Loose wiring lies above the elevator servo in an aeroplane's fuselage. If a lead caught the moving arm, the elevator would jam. The arm and its link need a shield that can be taken out for service. Thirty a year.

Datum: the servo's output axis and the deck's upper face; x to port, y aft, z up.

- Servo case: x = ±6.1, y = −6.1 to 16.7, 6.8 high. Its ears run from y = −10.9 to 21.5 and are 2.5 high, with screw heads up to 4.5. A collar from y = −5.8 to 9.4 rises to 10.8. Its hub, 7.2 across, and screw rise to 15.8.
- Link ball: at x = 10, y = 0, z = 18.5, swinging 6.5 fore and aft. Its socket has a radius of 3.5, and its screw's head reaches z = 23.2. The rod runs aft.
- Deck: 2 thick, with a 4.2 hole at (22.5, −6) and a 2.2 hole for an M2 screw at (29.5, 15). The screw's lock nut is loose under the deck, and is reached from below.
- Power board: ahead of the servo, with its rear edge at y = −14, from 4 to 5.6 above the deck.
- Way out: upwards through an opening from x = −21 to 57 as far as y = −2, then from −4 to 40 as far as y = 21.5.
- Load: a few newtons from the wires.

The shield is a hood over the arm, open at the rear for the rod. Its roof is 25.5 mm above the deck and 0.9 mm thick, which leaves 1.4 mm over the link's screw. The front wall stands 2.6 mm ahead of the socket at full throw.

The servo is in the way on one side. The hood's wall there is cut away up to 7.5 mm to pass over the case, up to 11.5 mm over the collar, and up to 16.5 mm round the hub. The front wall runs on past the hood to x = −9, so that wires cannot slip in round that corner. Above z = 11.5 the cut narrows to y = ±4.3, which clears the hub by 0.7 mm on each side. If it kept the collar's width up to the top, it would leave a hole 6.4 mm wide and 5.7 mm high behind the hub, and a loop of lead pushed through it could jam the arm.

On the other side a foot, 14 mm wide and 1.5 mm thick, rests on the deck. A 4 mm peg and one M2 screw hold it, so a single screw frees the guard, while a spanner holds its nut under the deck. The narrow hood and foot lift through the rear part of the opening, and the longer front wall through the wider part.

A thin shell with cut-outs like these suits PA12 powder printing. The roof's long edges are rounded, so they do not chafe the wires.

CAD program (build123d, mm):

```python
"""Elevator guard, in the aeroplane's coordinates: the brief's datum lies at x = -18, y = 174, z = 108."""

from build123d import *

FOOT = (Align.CENTER, Align.CENTER, Align.MIN)
CUT = Mode.SUBTRACT
PLAY = 0.2  # added to the screw's hole
THIN_PLY = 2
M2_HOLE = 2.2
LUG_PEG_D = 4
DECK_Z = 106
ELEVATOR_SERVO_Y = 174
GUARD_X, GUARD_Y, GUARD_TOP, GUARD_WALL = (-27, -19.5, 1), (160.5, 195), 133.5, 0.9  # hood over the elevator's arm and link: x of its front wall's end, its skirt and its side
GUARD_FOOT, GUARD_PEG, GUARD_SCREW = (14, 1.5), (4.5, 168), (11.5, 189)  # width and thickness of the foot; x and y of its peg and of its screw, whose nut is held from below the deck
SERVO_UP = 6.8
ARM_TOP = 15
DECK_TOP = DECK_Z + THIN_PLY


def patch(u0, u1, v0, v1, radius=0, mode=Mode.ADD):
    """A rectangle between limits, in the sketch at hand."""
    with Locations(((u0 + u1) / 2, (v0 + v1) / 2)):
        if radius:
            RectangleRounded(abs(u1 - u0), abs(v1 - v0), radius, mode=mode)
        else:
            Rectangle(abs(u1 - u0), abs(v1 - v0), mode=mode)


def block(x0, x1, y0, y1, z0, z1, mode=Mode.ADD):
    with Locations(((x0 + x1) / 2, (y0 + y1) / 2, (z0 + z1) / 2)):
        Box(abs(x1 - x0), abs(y1 - y0), abs(z1 - z0), mode=mode)


def pillar(diameter, z0, z1, mode=Mode.ADD):
    with Locations((0, 0, z0)):
        Cylinder(diameter / 2, z1 - z0, align=FOOT, mode=mode)


def holes(diameter, *places):
    with Locations(*places):
        Circle(diameter / 2, mode=CUT)


(end, skirt, side), (front, back), wall = GUARD_X, GUARD_Y, GUARD_WALL
with BuildPart() as guard:
    block(skirt, side, front, back, DECK_TOP, GUARD_TOP)
    fillet(guard.edges().filter_by(Axis.Y).group_by(Axis.Z)[-1], wall)
    block(skirt + wall, side - wall, front + wall, back, DECK_TOP, GUARD_TOP - wall, CUT)
    block(skirt, skirt + wall, front + wall, back, DECK_TOP, DECK_TOP + SERVO_UP + 0.7, CUT)
    block(skirt, skirt + wall, ELEVATOR_SERVO_Y - 6.5, ELEVATOR_SERVO_Y + 10, DECK_TOP, DECK_TOP + SERVO_UP + 4.7, CUT)  # the servo's collar
    block(skirt, skirt + wall, ELEVATOR_SERVO_Y - 4.3, ELEVATOR_SERVO_Y + 4.3, DECK_TOP, DECK_TOP + ARM_TOP + 1.5, CUT)  # its hub, closely, so that no loop of lead gets in beside it
    block(end, skirt, front, front + wall, DECK_TOP, GUARD_TOP - wall)
    with BuildSketch(Plane.XY.offset(DECK_TOP)):
        patch(side, side + GUARD_FOOT[0], front, back)
        holes(M2_HOLE + PLAY, GUARD_SCREW)
    extrude(amount=GUARD_FOOT[1])
    with Locations(GUARD_PEG):
        pillar(LUG_PEG_D, DECK_Z, DECK_TOP)
    chamfer(guard.edges().group_by(Axis.Z)[0], 0.4)

result = guard.part
```
